A hardened steel gear pin, 2.02 mm at its foot, stands upright in the plastic deck of a servo, with its top held in the roof. The deck has a boss there, 7.2 mm across and 2.9 mm deep from its top face, and a part is needed to hold the pin in it. At stall the gears push the pin sideways with 120 N just above the deck. The pin must not slide down or turn loose. The lowest gear on it, a steel pinion with a 5.2 mm root diameter, runs with its underside 0.45 mm above the deck and needs a surface to run on, with 0.05 mm of end play. It is greased; 20,000 pieces a year.

Pressed straight into plastic, the pin would load it with 120 / (2.02 x 2.9) = 20 MPa. A bush 4 mm across halves that and leaves 1.6 mm of boss round it. Brass C360 turns cleanly at this size and runs well against a steel gear.

The bore is reamed to 2.00 mm, so the 2.02 mm foot is a press fit over about 3 mm of length and nothing else has to stop the pin. Outside, the bush is 4.018 mm for a 4.0 mm seat. That press is light on purpose, because the pin swells the bush and tightens it further.

A flange 4.8 mm across and 0.4 thick rests on the deck. It sets the height, and its top is the gear's running face, 0.05 mm under the pinion. It stays inside the pinion's 5.2 mm root, so the teeth never rub on its edge. The lower end has a lead-in for pressing.

The part in CadQuery (millimetres):

```python
"""Pin bush, its lower end on z = 0 and the deck's top face at z = 2.9; DECK_Z, BUSH_BOSS_Z and BUSH_TOP are heights above the servo's underside."""

import cadquery as cq

LEAD_IN = 0.2  # height of the lead-in at the lower end
DECK_Z = 12.3
BUSH_BOSS_Z = 9.4
BUSH_TOP = 12.7
PIN_HOLE_D = 2.0
EDGE = 0.1  # chamfer of turned edges
BUSH_D = 4.0
BUSH_FLANGE_D = 4.8
BUSH_PRESS = 0.018


def bore_profile(d, height):
    """A through bore with both mouths broken, (radius, z) from the top down."""
    return [(d / 2 + EDGE, height), (d / 2, height - EDGE), (d / 2, EDGE), (d / 2 + EDGE, 0)]


def bush_profile():
    r, flange, top = (BUSH_D + BUSH_PRESS) / 2, DECK_Z - BUSH_BOSS_Z, BUSH_TOP - BUSH_BOSS_Z
    return [(r - EDGE, 0), (r, LEAD_IN), (r, flange), (BUSH_FLANGE_D / 2, flange), (BUSH_FLANGE_D / 2, top)]


result = (
    cq.Workplane("XZ")
    .polyline(bush_profile() + bore_profile(PIN_HOLE_D, BUSH_TOP - BUSH_BOSS_Z))
    .close()
    .revolve(360, (0, 0, 0), (0, 1, 0))
)
```
